One arm shape must serve all four corners of a racing quadcopter, 8,000 a year, each holding a motor at (69, 69) mm from the body's centre that pulls up with 18 N, may rise 0.25 mm and can be knocked with 150 N from below or the side. The root is clamped between two plates 6 mm apart by M3 screws at (10.25, 26) and (0, 26), the second shared with the identical arm across the line x = 0; it slides in along y over a rib nose 2 mm thick, with 0.7 mm chamfers on its end, centred on x = 10.25 and ending at y = 21.2, which must stop it with the holes in line, while the rib's thick part ends at y = 14.4. The motor has four M3 threads at 90 degrees on a 16 mm circle, of which three suffice, and a shaft end needing a 6 mm hole; sheet or bar thickness may vary by 0.1 mm, yet any two arms must pair.

Bending along the shank governs, so the arm is routed from 6 mm woven carbon plate with fibres in that direction. With 60 GPa and a mean width of 7.7 mm, the motor rises 18 x 66³/(3 x 60,000 x 139) = 0.21 mm. The 150 N knock from below gives 150 x 62/49 = 190 MPa where the root's curve ends, against 700 MPa.

At x = 0 the arm is halved to a tongue, so a second arm, turned over, shares the screw. The lap is cut midway through the actual sheet, which lets thick and thin arms pair. A ramp on the tongue's leading edge helps it slide over its neighbour.

Root holes are reamed to 3.03 mm, so the screws act as dowels against side knocks. A fork 2.1 mm wide straddles the rib; its floor at y = 21.25 stops the arm with its holes 0.05 mm past the screws, which their lead-ins absorb. The pad has three motor holes, because a fourth would break through the neck's edge.

The part in build123d (millimetres):

```python
"""Arm. One shape for all four corners: turned over, it laps with its neighbour.

The outline is drawn from the body's centre, but the finished arm's origin is its shared screw, on the face of the lap;
its x runs along the shank, as the fibres do.
"""

import math
from build123d import *

ARM_T = 6
LEAD_IN = 0.3  # on the tongue and the root holes
MOTOR_XY = 69  # true X, 195 from motor to motor across the middle
POST_X, POST_Y = 10.25, 26  # the arm's own screw; the shared one lies at x = 0
M3_CLOSE = 3.1
ROOT_HOLE_D = 3.03  # reamed: the two screws dowel the arm against a side knock
WEB_X = POST_X
TAB_T = 2
WEB_HALF_L = 21.2
ARM_ANGLE = 36  # of the shank, from x
MOTOR_PCD, MOTOR_BORE_D = 16, 6.3  # standard 16 motor pattern, M3
MOTOR_HOLE_ANGLES, NOTCH_ANGLES = (-90, 0, 90), (-45, 45)
LOBE_R, NOTCH_R = 4.4, 5.5
SHANK_INNER = [(14.4, 24.2), (66, 63.3)]  # from root to pad: the edge that faces the other pair
SHANK_OUTER = [(13.5, 34), (69, 73.8)]
ROOT_INNER_R, ROOT_OUTER_R = 21, 20
NECK_INNER_R, NECK_OUTER_R = 12, 40
END_Y = 30.7  # arms and plates end flush here
LAP_HALF, LAP_PLAY = 5, 0.2  # the half lap reaches this far to each side of the centreline
LAP_INNER_Y, LAP_RAMP_L = 21, 1.5  # the tongue's leading edge is ramped, to slide over its neighbour's
FORK_Y, FORK_OUTER_X = 14.8, 13.2
FORK_INNER_X, FORK_PLAY, FORK_FLOOR_R = 7, 0.1, 0.8
FORK_W, FORK_END_Y = TAB_T + FORK_PLAY, WEB_HALF_L + FORK_PLAY / 2  # pushed home on its floor, the arm's holes meet their screws
ROOT_BLEND_R, ROOT_CORNER_R = 2, 0.6
ROOT_HOLES = [(0, POST_Y), (POST_X, POST_Y)]
ARM_PLANE = Plane(Rot(0, 0, -ARM_ANGLE) * Pos(0, -POST_Y, -ARM_T / 2))
OVER = Rot(180, 0, 0)


def on_pad(radius, angle):
    """A point at a radius and an angle from the motor's axis."""
    return MOTOR_XY + radius * math.cos(math.radians(angle)), MOTOR_XY + radius * math.sin(math.radians(angle))


def motor_holes():
    return [on_pad(MOTOR_PCD / 2, angle) for angle in MOTOR_HOLE_ANGLES]


def corners_at(sketch, *points):
    """The corners of a sketch that lie nearest to the points."""
    return [sketch.vertices().sort_by_distance((x, y, 0))[0] for x, y in points]


def arm_outline():
    """Tongue, root, tapered shank and three-lobed motor pad."""
    chord = MOTOR_PCD / 2 * math.sin(math.radians(NOTCH_ANGLES[1]))
    notch_radius = chord + math.sqrt((LOBE_R + NOTCH_R) ** 2 - chord ** 2)
    lobes = motor_holes()
    notches = [on_pad(notch_radius, angle) for angle in NOTCH_ANGLES]
    tongue = [(LAP_PLAY - LAP_HALF, END_Y), (LAP_PLAY - LAP_HALF, LAP_INNER_Y)]
    heel, shoulder = (LAP_HALF, LAP_INNER_Y), (LAP_HALF + LAP_PLAY, END_Y)
    fork = [(FORK_INNER_X, FORK_Y), (FORK_OUTER_X, FORK_Y)]
    pad = [lobes[0], notches[0], lobes[1], notches[1], lobes[2]]
    with BuildSketch() as arm:
        Polygon(*tongue, heel, *fork, *SHANK_INNER, *pad, *reversed(SHANK_OUTER), shoulder, align=None)
        with Locations(lobes):
            Circle(LOBE_R)
        with Locations(notches):
            Circle(NOTCH_R, mode=Mode.SUBTRACT)
        fillet(corners_at(arm, SHANK_INNER[1]), NECK_INNER_R)
        fillet(corners_at(arm, SHANK_OUTER[1]), NECK_OUTER_R)
        fillet(corners_at(arm, SHANK_INNER[0]), ROOT_INNER_R)
        fillet(corners_at(arm, SHANK_OUTER[0]), ROOT_OUTER_R)
        fillet(corners_at(arm, heel, shoulder), ROOT_BLEND_R)
        fillet(corners_at(arm, *fork, tongue[1]), ROOT_CORNER_R)
    return arm.sketch


with BuildPart() as arm:
    with BuildSketch(ARM_PLANE) as blank:
        add(arm_outline())
        with Locations((WEB_X, FORK_Y)):  # the fork straddles the rib's nose
            RectangleRounded(FORK_W, 2 * (FORK_END_Y - FORK_Y), FORK_FLOOR_R, mode=Mode.SUBTRACT)
        fillet(corners_at(blank, *[(WEB_X + side * FORK_W / 2, FORK_Y) for side in (-1, 1)]), ROOT_CORNER_R)
    extrude(amount=ARM_T)
    top = ARM_PLANE.offset(ARM_T)
    with BuildSketch(top):  # half lap
        with Locations((0, POST_Y)):
            Rectangle(2 * LAP_HALF, 2 * (POST_Y - FORK_Y))
    extrude(amount=-ARM_T / 2, mode=Mode.SUBTRACT)
    lap = ARM_PLANE.offset(ARM_T / 2)
    with BuildSketch(Plane(lap.location * Plane.YZ.location)):
        ramp_foot = LAP_INNER_Y - LAP_RAMP_L
        Polygon((LAP_INNER_Y + LAP_RAMP_L, 0), (ramp_foot, 0), (ramp_foot, -2 * LEAD_IN), align=None)
    extrude(amount=LAP_HALF, both=True, mode=Mode.SUBTRACT)
    mouths = [face.location * Pos(hole) for face, hole in zip((lap, top), ROOT_HOLES)]
    with Locations(mouths + [ARM_PLANE.location * Pos(hole) * OVER for hole in ROOT_HOLES]):
        CounterSinkHole(ROOT_HOLE_D / 2, ROOT_HOLE_D / 2 + LEAD_IN, ARM_T, counter_sink_angle=90)
    with Locations(top):
        with Locations(motor_holes()):
            Hole(M3_CLOSE / 2)
        with Locations((MOTOR_XY, MOTOR_XY)):
            Hole(MOTOR_BORE_D / 2)

result = arm.part
```
